- The part holds the foot of a removable mast on top of a gait trainer's column, and keeps it from turning.
- Datum: the mast's axis, at the top of the plate on which mast and socket both stand.
- Mast: steel tube, 76 mm outside, 4 mm wall, with an 8.5 mm hole in its side 40 mm up. A hand knob with an M8 x 15 stud locks it there.
- Plate: four screw heads, 16 mm across, at ±44 and ±56 mm; a key must reach them.
- A hoop of 12 mm rod surrounds the socket; its four spokes meet it 86 mm up. A small rope tab sits at the front, 71 mm up, with 136 N.
- Load: 1.73 kN m of bending from the mast.
- Indoors; the mast is lifted in from above at installation.
- Quantity: 3 a year.

All of the mast's bending passes through this sleeve into the plate, so wall and height matter most. It is faced and bored from thick-walled S235 tube, which welds well to plate, spokes and tab.

The bore is drawn at 76.5 mm, so a bare mast of exactly 76 mm drops in with 0.5 mm of play. Over the height of 100 mm that lets the mast lean by 0.3° at most. The height also leaves room for the spokes at 86 mm.

A fixed bore of 76.5 mm would not suit every mast: structural tube may be 1% oversize, 76.8 mm, which is 0.3 mm too large to enter, and paint on mast and socket takes more room. So the socket is first bored to 75 mm, which leaves metal to cut even for a mast 1% undersize. The mast's foot is measured, and after welding the bore is finished 0.5 mm larger than it, down to the plate. Both are masked from paint where they meet, and greased against rust. Mast and socket are marked as a pair.

With 94 mm outside, the wall is 8.75 mm. At the foot the section modulus is 45,800 mm³, and 1.73 kN m gives 38 MPa. The largest mast needs a bore of 77.3 mm, which leaves 8.35 mm of wall and gives 39 MPa. The screw heads begin 63 mm from the axis, 16 mm clear of the sleeve, enough for weld and key.

The M8 thread for the knob goes through the wall 40 mm up. The 15 mm stud reaches 6 mm inside, through the mast's wall. A 1 mm chamfer at the top leads the mast in.

The part in FreeCAD (millimetres):

```python
"""Mast socket."""

import FreeCAD as App
import Part
from FreeCAD import Vector

MAST_D = 76
SOCKET_D, SOCKET_H, SOCKET_KNOB = 94, 100, 40
X = Vector(1, 0, 0)


def make_mast_socket():
    bore = MAST_D / 2 + 0.25  # for a mast of true size; finished after welding, 0.5 wider than the measured mast, and not painted
    socket = Part.makeCylinder(SOCKET_D / 2, SOCKET_H)
    socket = socket.cut(Part.makeCylinder(bore, SOCKET_H))
    # lead-in at the top of the bore
    socket = socket.cut(Part.makeCone(bore, bore + 1, 1, Vector(0, 0, SOCKET_H - 1)))
    # knob hole through the +x wall, started 1 outside it
    knob_hole = Part.makeCylinder(8 / 2, 10 + 1, Vector(SOCKET_D / 2 + 1, 0, SOCKET_KNOB), -X)
    return socket.cut(knob_hole)


result = make_mast_socket()
Part.show(result)
```
